The two pontoons of a pool robot need a frame between them that holds up the debris basket and gives a hand grip at the bow. Everything lies on the sloping deck plane: x to starboard, y forward, z normal to it.

- Pontoon seats at z = -14.5, with 2.3 mm pilots: (±101, -85), (±101, 25), (±101, 130), (±144, 185). The pontoons' inner walls stand at x = ±96; the six seats beside the basket reach in to x = ±95.5.
- Basket: passes an opening 187 mm wide from y = -122 to 163; its rim rests at z = -12.
- Lid above: half width from about 110 at y = -129 to 153 at the bow, ending at y = 232. Its grip opening is 244 mm wide, from y = 170 to 212.
- Lid stays: 3 mm pins along x at (±119, -38, -8.9), 10 N each. Their upper eyes and bracket screws, under the lid at x = ±118 to ±130 and y = 148, hang down to z = -13.8. Lid magnets, 8 x 3 mm, at (±138, 159).
- Two sensors under the bow at (±74, 219), toed out 6°, on screws 48 mm apart. Their 3.2 mm leads run aft underneath.

Lifting at the grip: 108 N. Sun and pool water. 20,000 a year.

Lifting at the bow governs. The bar ahead of the grip spans 244 mm and is only about 16 mm wide, so it is a channel 15 mm deep. A raised wall round the grip stiffens it. With 108 N spread over a hand, 54 N x 99.5 mm / 350 mm³ = 15 MPa, which ASA bears; over the sensors, where the front web is cut away, it is about the same. Along the sides the skirt is 8 mm deep.

ASA also stands the sun, and one injection moulding, 2.5 mm thick, carries everything. Two of the eight screws sit beside the grip and take the lift into the pontoons. There the frame has no skirt, and the bare plate carries the lift 20 mm from the grip's wall to each screw. The hand pulls at about y = 220, ahead of these screws, so the frame pries on the next seats, at y = 130, and each screw holds 54 N x 90 mm / 55 mm = 88 N: over a width of 45 mm, 88 N x 20 mm / 47 mm³ = 37 MPa. This is the most stressed place, and too near the yield of ASA, which is about 45 MPa and falls in the sun's heat. The model still has the thin plate: beside the grip, from y = 166 forward and so clear of the lid's magnets, it must be thickened upward to 3.5 mm. Over the 41 mm that this adds to, 88 N x 20 mm / 84 mm³ = 21 MPa, which ASA bears.

A lip 2.9 mm deep enters between the pontoon walls with 0.7 mm on each side, but only 0.2 mm at the six seats beside the basket, and centres the frame before it is screwed. The outline stays 4 mm inside the lid's.

Clevises for the stays, magnet pockets, sensor bosses and pairs of ribs that pinch the leads are moulded on. Only the stay pins' holes need side pins in the mould.

The model, in CadQuery:

```python
"""Chassis."""

import math
import cadquery as cq

SKIN = 2.5  # the frame's plate
THIN = 2.0  # skirt and grip walls, which add 0.3
DRAFT = 1.0
BOSS_DRAFT = 0.6
PILOT = 2.3
CLEAR = 3.2
BOSS_D = 6.4
LEAD_IN = 0.4
COVE = 0.5  # radius of an inside corner between walls, as a part of the wall
SHELL_LINES = [
    [(124, -190, 30), (137, -191, 31), (151, -198, 42), (155, -216, 71), (143, -232, 96), (122, -239, 107), (104, -240, 110), (103, -225, 116), (103, -232, 140), (102, -243, 160), (98, -251, 174), (90, -258, 184), (78, -263, 186)],
    [(125, -186, 29), (139, -187, 30), (154, -194, 42), (158, -211, 71), (148, -226, 97), (135, -229, 108), (129, -222, 112), (121, -223, 123), (112, -232, 143), (106, -241, 161), (100, -248, 175), (91, -255, 184), (78, -259, 186)],
    [(126, -180, 28), (141, -180, 29), (157, -186, 41), (162, -201, 72), (154, -215, 99), (141, -219, 110), (133, -217, 117), (124, -219, 128), (115, -227, 146), (110, -235, 163), (102, -241, 173), (94, -247, 184), (78, -251, 186)],
    [(128, -165, 27), (145, -165, 28), (163, -168, 39), (170, -180, 72), (163, -192, 100), (148, -198, 114), (137, -199, 125), (126, -202, 138), (120, -208, 154), (116, -213, 164), (106, -217, 170), (102, -221, 183), (88, -223, 185)],
    [(134, -120, 25), (155, -120, 26), (177, -120, 37), (186, -125, 72), (179, -128, 103), (161, -130, 119), (147, -131, 130), (138, -132, 143), (134, -133, 156), (125, -134, 160), (122, -135, 168), (120, -135, 177), (112, -135, 179)],
    [(147, -35, 23), (172, -35, 24), (194, -35, 36), (202, -35, 72), (196, -35, 103), (178, -35, 119), (164, -35, 127), (155, -35, 137), (151, -35, 148), (142, -35, 152), (139, -35, 160), (138, -35, 168), (131, -35, 170)],
    [(157, 55, 23), (183, 55, 24), (204, 55, 36), (212, 55, 71), (206, 55, 100), (190, 55, 115), (177, 55, 122), (168, 55, 130), (163, 55, 138), (154, 55, 142), (152, 55, 150), (151, 55, 158), (144, 55, 160)],
    [(164, 140, 24), (189, 140, 25), (207.5, 140, 37), (212, 140, 70), (207.5, 135, 97), (196, 132, 110), (186, 130, 116), (177, 128, 124), (170, 126, 130), (162, 125, 135), (159, 125, 142), (158, 125, 150), (151, 125, 151)],
    [(168, 195, 27), (188, 193, 29), (203.5, 195, 43), (207.5, 198, 70), (203.5, 195, 93), (195, 190, 105), (187, 187, 111), (179, 184, 118), (172, 181, 124), (166, 178, 129), (163, 176, 136), (161, 173, 143), (155, 171, 145)],
    [(170, 219, 35), (186, 217, 37), (198, 220, 50), (203, 225, 71), (200, 223, 91), (192, 216, 102), (185, 207, 108), (178, 201, 113), (172, 198, 120), (166, 194, 126), (163, 190, 133), (160, 185, 141), (156, 182, 143)],
    [(171, 231, 45), (182, 230, 47), (190, 233, 58), (190, 240, 74), (189, 239, 93), (186, 233, 105), (181, 222, 110), (173, 208, 113), (166, 202, 118), (162, 197, 126), (159, 193, 133), (159, 189, 140), (156, 186, 142)],
    [(171, 237, 54), (179, 236, 55), (181, 240, 64), (171, 242, 76), (171, 241, 93), (169, 235, 107), (165, 223, 112), (158, 210, 115), (154, 204, 118), (155, 199, 126), (156, 196, 133), (156, 192, 139), (156, 189, 141)],
]
BAY_HALF = 96  # inner face of each pontoon
DECK_SLOPE = 5
DECK = cq.Plane(origin=(0, 0, 164)).rotated((-DECK_SLOPE, 0, 0))
CROWN, CROWN_ALONG, CROWN_ACROSS = 11, 4300, 1050  # height of the lid's crown over the deck plane, and its two radii
LID_STERN, LID_STERN_CORNER, LID_BOW, LID_BOW_CORNER = -269, -264, 232, (153, 215)
LID_GAP, LID_CORNER_R = 1.8, 5
GRIP_AFT, GRIP_BOW, GRIP_END, GRIP_LIP = 170, 212, (122, 199), 4.2
HINGE_Z = -8.9
HINGE_PIN_D = 3
STAY_X = 119.2
STAY_FOOT = -38
STAY_HEAD = 148
STAY_EYE = 3
STAY_SCREW_X = 127.5
MAGNET_D, MAGNET_H, LID_MAGNET = 8, 3, (138, 159)
CHASSIS_TOP, CHASSIS_AFT, CHASSIS_INSET, CHASSIS_SKIRT, BEAM_DEPTH = -12, -129, 4, 8, 15
BAY_OPENING, CHASSIS_LIP = (93.5, -122, 163), 2.9
BAY_SCREWS = [(101, -85), (101, 25), (101, 130)]
GRIP_SCREW = (144, 185)
CHASSIS_SCREWS = [*BAY_SCREWS, GRIP_SCREW]
LEAD_CLIPS, LEAD_GRIP = [(110, -60), (112, 0), (115, 95)], 2.9  # pairs of ribs that pinch the sensors' leads
SENSOR = (74, 219)
SENSOR_TOE = 6
SENSOR_EARS = 24
LEAD_D = 3.2


def bspline(points, t):
    """The point at t (0 to len - 3) of the cubic B-spline with these control points."""
    spans = len(points) - 3
    knots = [0] * 3 + list(range(spans + 1)) + [spans] * 3
    t = min(max(t, 0), spans)
    k = min(int(t), spans - 1)
    d = list(points[k:k + 4])
    for r in (1, 2, 3):
        for j in range(3, r - 1, -1):
            a = (t - knots[j + k]) / (knots[j + k + 4 - r] - knots[j + k])
            d[j] = tuple(p * (1 - a) + q * a for p, q in zip(d[j - 1], d[j]))
    return d[3]


def tan(degrees):
    return math.tan(math.radians(degrees))


UP = (0, 0, 1)
DOWN = (0, 0, -1)


def peg(at, way, d, length, draft=0.0):
    """A round boss or core pin from its free end, growing by the draft."""
    at, way = cq.Vector(*at), cq.Vector(*way)
    if not draft:
        return cq.Solid.makeCylinder(d / 2, length, at, way)
    return cq.Solid.makeCone(d / 2, d / 2 + length * tan(draft), length, at, way)


def pilot(at, depth, d=PILOT):
    """A cored hole for a thread-forming screw, with its lead-in."""
    return (
        cq.Workplane("XZ")
        .polyline([(0, 0), (d / 2 + LEAD_IN, 0), (d / 2, LEAD_IN), (d / 2, depth), (0, depth)])
        .close()
        .revolve(360, (0, 0, 0), (0, 1, 0))
        .translate(at)
    )


def block(x0, x1, y0, y1, z0, z1):
    return cq.Workplane(origin=(x0, y0, z0)).box(x1 - x0, y1 - y0, z1 - z0, centered=False)


def under_deck(depth):
    """All that lies more than depth under the deck's crown."""
    reach, top = 200, CROWN - depth
    sag = reach ** 2 / (2 * CROWN_ACROSS)
    bowl = (
        cq.Workplane("XZ")
        .moveTo(0, top)
        .bezier([(reach / 2, top), (reach, top - sag)], includeCurrent=True)
        .lineTo(reach, top - 70)
        .lineTo(0, top - 70)
        .close()
        .revolve(360, (0, 0, 0), (0, 1, 0))
    )
    # stretched along the hull, from the one radius to the other
    stretch = math.sqrt(CROWN_ALONG / CROWN_ACROSS)
    stretched = bowl.val().transformGeometry(cq.Matrix([[1, 0, 0, 0], [0, stretch, 0, 0], [0, 0, 1, 0]]))
    return cq.Workplane(obj=stretched)


def lid_plan(inset):
    """The lid's outline, with sharp corners: its sides follow the upper edges of the pontoons' shells, whose lines are on the level hull's datum."""
    seam = [DECK.toLocalCoords(cq.Vector(*bspline([station[-1] for station in SHELL_LINES], t))) for t in (1.5, 2, 2.5, 3, 4, 5, 6)]
    stern_x, (bow_x, bow_y) = SHELL_LINES[0][-1][0] - LID_GAP - inset, LID_BOW_CORNER
    side = [(stern_x, LID_STERN_CORNER + inset), *[(p.x - LID_GAP - inset, p.y) for p in seam], (bow_x - inset, bow_y - inset)]
    right, left = [
        cq.Edge.makeSpline([cq.Vector(s * x, y) for x, y in side], tangents=[cq.Vector(0, 1), cq.Vector(s * 0.02, 1)])
        for s in (1, -1)
    ]
    stern, bow = [
        cq.Edge.makeThreePointArc(cq.Vector(-x, y), cq.Vector(0, middle), cq.Vector(x, y))
        for (x, y), middle in ((side[0], LID_STERN + inset), (side[-1], LID_BOW - inset))
    ]
    return cq.Wire.assembleEdges([right, bow, left, stern])


def plan_wall(plan, inset, z0, z1, draft=DRAFT):
    """A body over an outline that has this inset at z0, and narrows toward z1."""
    wires = [plan(inset + abs(z - z0) * tan(draft)).moved(cq.Location((0, 0, z))) for z in (z0, z1)]
    return cq.Workplane(obj=cq.Solid.makeLoft(wires, True))


def grip_plan(inset):
    x, y = GRIP_END[0] - inset, GRIP_END[1] - inset
    plan = cq.Face.makeFromWires(
        cq.Workplane()
        .moveTo(-x, y)
        .threePointArc((0, GRIP_BOW - inset), (x, y))
        .lineTo(x, GRIP_AFT + inset)
        .lineTo(-x, GRIP_AFT + inset)
        .close()
        .val()
    )
    return plan.fillet2D(13 - inset, plan.Vertices()).outerWire()


def stay_pin_hole(s, length=14):
    return peg((s * (STAY_X - 9), STAY_FOOT, HINGE_Z), (s, 0, 0), HINGE_PIN_D - 0.03, length)


def stay_cheeks(s):
    """A clevis on the chassis for a stay's foot."""
    section = [(STAY_FOOT - 6, CHASSIS_TOP - 1), (STAY_FOOT + 6, CHASSIS_TOP - 1), (STAY_FOOT + 3, HINGE_Z + 3.8), (STAY_FOOT - 3, HINGE_Z + 3.8)]
    return [
        cq.Workplane("YZ", origin=(s * (STAY_X + way * (STAY_EYE / 2 + 0.3)), 0, 0))
        .polyline(section)
        .close()
        .extrude(s * way * thick)
        .edges("|X")
        .fillet(0.6)
        for way, thick in ((1, 2.2), (-1, 4))
    ]


def lead_clip(x, y, z):
    """Two ribs that pinch a lead."""
    return [
        cq.Workplane(origin=(x + k * (LEAD_GRIP / 2 + 0.7), y, z + 1))
        .rect(1.4, 8)
        .extrude(-(LEAD_D + 2), taper=BOSS_DRAFT)
        for k in (1, -1)
    ]


def sensor_place(s):
    return cq.Workplane(origin=(s * SENSOR[0], SENSOR[1], CHASSIS_TOP - 4)).transformed(rotate=(0, 0, -s * SENSOR_TOE))


def chassis_holes():
    half, aft, fwd = BAY_OPENING
    under = CHASSIS_TOP - SKIN
    bay = (
        cq.Workplane(origin=(0, (aft + fwd) / 2, CHASSIS_TOP + 1))
        .placeSketch(cq.Sketch().rect(2 * half, fwd - aft).vertices().fillet(4))
        .extrude(-2 - SKIN - CHASSIS_LIP, taper=0.6)
    )
    grip = plan_wall(grip_plan, -0.2, CROWN, CHASSIS_TOP - BEAM_DEPTH - 1, 0.6)
    screws = [peg((s * x, y, under - 1), UP, CLEAR, 4) for x, y in CHASSIS_SCREWS for s in (1, -1)]
    x0, x1 = STAY_X - 2.5, STAY_SCREW_X + 3.5
    stays = [
        cq.Workplane(origin=(s * (x0 + x1) / 2, STAY_HEAD, CHASSIS_TOP + 1))
        .rect(x1 - x0, 9)
        .extrude(-4.5)
        .edges("|Z")
        .fillet(2)
        for s in (1, -1)
    ]
    return [bay, grip, *screws, *stays]


def make_chassis():
    """The frame round the basket bay, with the bow beam, its grip, and the seats of sensors and stays."""
    half, aft, fwd = BAY_OPENING
    under, keel = CHASSIS_TOP - SKIN, CHASSIS_TOP - BEAM_DEPTH
    astern = (
        cq.Workplane(cq.Plane((0, CHASSIS_AFT, CHASSIS_TOP), (1, 0, 0), (0, 1, tan(DRAFT))))
        .rect(400, 400)
        .extrude(-200)
    )
    hollow = (
        plan_wall(lid_plan, CHASSIS_INSET + THIN + 0.3, under, keel - 1, -DRAFT)
        .faces(">Z")
        .edges()
        .fillet(COVE * SKIN)
    )
    bow_corners = cq.selectors.BoxSelector((-160, 200, keel + 1), (160, 220, CHASSIS_TOP - 1))
    chassis = (
        plan_wall(lid_plan, CHASSIS_INSET, CHASSIS_TOP, keel)
        .edges(bow_corners)
        .fillet(max(LID_CORNER_R - CHASSIS_INSET, 1.5))
        .cut(astern)
        .cut(hollow)
        .cut(block(-170, 170, CHASSIS_AFT - 1, 203, keel - 1, CHASSIS_TOP - CHASSIS_SKIRT))
    )
    for x in (-172, 122):
        chassis = chassis.cut(block(x, x + 50, 160, 240, keel - 1, under))

    # lip that pilots the frame between the pontoons
    lip = (
        cq.Workplane(origin=(0, (aft + fwd) / 2, under))
        .rect(2 * (BAY_HALF - 0.7), fwd - aft + 3.6)
        .extrude(-CHASSIS_LIP)
        .edges("|Z")
        .fillet(5.5)
    )
    chassis = chassis.union(lip)

    # grip
    lower = plan_wall(grip_plan, -THIN - 0.3, under, keel, 0.6)
    upper = plan_wall(grip_plan, -THIN - 0.3, CHASSIS_TOP, CROWN, 0.6).intersect(under_deck(GRIP_LIP + 0.6))
    for root, wall in ((under, lower), (CHASSIS_TOP, upper)):
        foot = cq.selectors.BoxSelector(
            (-GRIP_END[0] - 4, GRIP_AFT - 4, root - 0.1),
            (GRIP_END[0] + 4, GRIP_BOW + 3, root + 0.1),
            boundingbox=True,
        )
        chassis = chassis.union(wall).edges(foot).fillet(COVE * SKIN)

    for s in (1, -1):
        place = sensor_place(s)
        spread = 2 * 13 * tan(DRAFT)
        pocket = (
            place.transformed(offset=(0, 1.5, -13))
            .rect(2 * (SENSOR_EARS + 4.5) + spread, 15 + spread)
            .extrude(13, taper=DRAFT)
        )
        chassis = chassis.cut(pocket)
        for x in (-SENSOR_EARS, SENSOR_EARS):
            ear = place.plane.toWorldCoords((x, 0, -6)).toTuple()
            chassis = chassis.union(peg(ear, UP, BOSS_D, 8, DRAFT)).cut(pilot(ear, 8))

        magnet = (s * LID_MAGNET[0], LID_MAGNET[1], CHASSIS_TOP)
        chassis = chassis.union(peg((*magnet[:2], under + 1), DOWN, MAGNET_D + 4, 3.5))
        chassis = chassis.cut(peg(magnet, DOWN, MAGNET_D + 0.1, MAGNET_H))
        for rib in stay_cheeks(s) + [rib for x, y in LEAD_CLIPS for rib in lead_clip(s * x, y, under)]:
            chassis = chassis.union(rib)
        chassis = chassis.cut(stay_pin_hole(s))

    for hole in chassis_holes():
        chassis = chassis.cut(hole)
    return chassis


result = make_chassis()
```
